This is a small fixed window in the front and rear walls of a laboratory machine, keeping hands away from a moving arm while people look in.

The frame round it is aluminium with slots 8.2 mm wide and 12.5 mm deep on all four sides. Datum: the left post's face, at the height where the sloping lower member's centre line meets it. The right post's face is at 360 mm. The upper rail's underside is 518 mm up. The lower member rises to the right at 45° and is 40 mm wide, so its slot floor lies 7.5 mm above its centre line.

A soft strip, 3.2 mm thick when squeezed, shares the slot. The upper rail goes on after the window is in. The room is damp, 15 to 35 °C. Forty are needed a year.

Acrylic is clear, light and cuts cleanly on the laser. At 5 mm it fills the slot together with the strip: 5 + 3.2 = 8.2 mm.

The outline follows the opening: 381 mm wide, 528 mm high at the left, 147 mm at the right, with a 45° lower edge. What needs thought is how deep each edge goes into its slot. The pane rests on the slope and tends to slide down it against the left post. Those two edges carry the weight, so they reach 12.3 mm deep, practically to the slot's floor.

The right and upper edges carry nothing and go in only 9 mm. That leaves 3.5 mm free for growth in warmth and damp, while the frame still covers 9 mm of pane. Over 20 K the pane's height grows about 0.5 mm more than the aluminium. No holes are needed, which also avoids places where acrylic likes to crack.

The model, in build123d:

```python
"""Side pane."""

import math
from build123d import *

Z = Vector(0, 0, 1)
LENGTH = 3000
HEIGHT = 2040
CELL, WIDE = 40, 80  # slot-8 profile system: one cell, two cells
SLOT_DEPTH = 12.5
ROOF_T = 2
EAVE_TOP = HEIGHT - ROOF_T
EAVE_LOW = EAVE_TOP - WIDE
PARTITION_X = 2540
END_X = LENGTH - WIDE
STRUT_Z, STRUT_RUN = 1440, END_X - PARTITION_X - CELL / 2  # axis of the 45 degree struts at the inner post
PANE_T = 5
PANE_BITE = SLOT_DEPTH - 0.2
FREE_BITE = SLOT_DEPTH - 3.5  # of a pane's edges that carry no weight: the acrylic grows with warmth and damp, and only its soft strip reaches deeper


def outline(*corners):
    return Face(Wire.make_polygon([Vector(c) for c in corners]))


def side_pane_outline(bite):
    low = (CELL / 2 - PANE_BITE) * math.sqrt(2)
    x0, x1, top = -PANE_BITE, STRUT_RUN + bite, EAVE_LOW - STRUT_Z + bite
    return outline((x0, x0 + low), (x1, x1 + low), (x1, top), (x0, top))


shape = side_pane_outline(FREE_BITE)

with BuildPart() as part:
    extrude(shape, PANE_T, dir=Z)

result = part.part
```
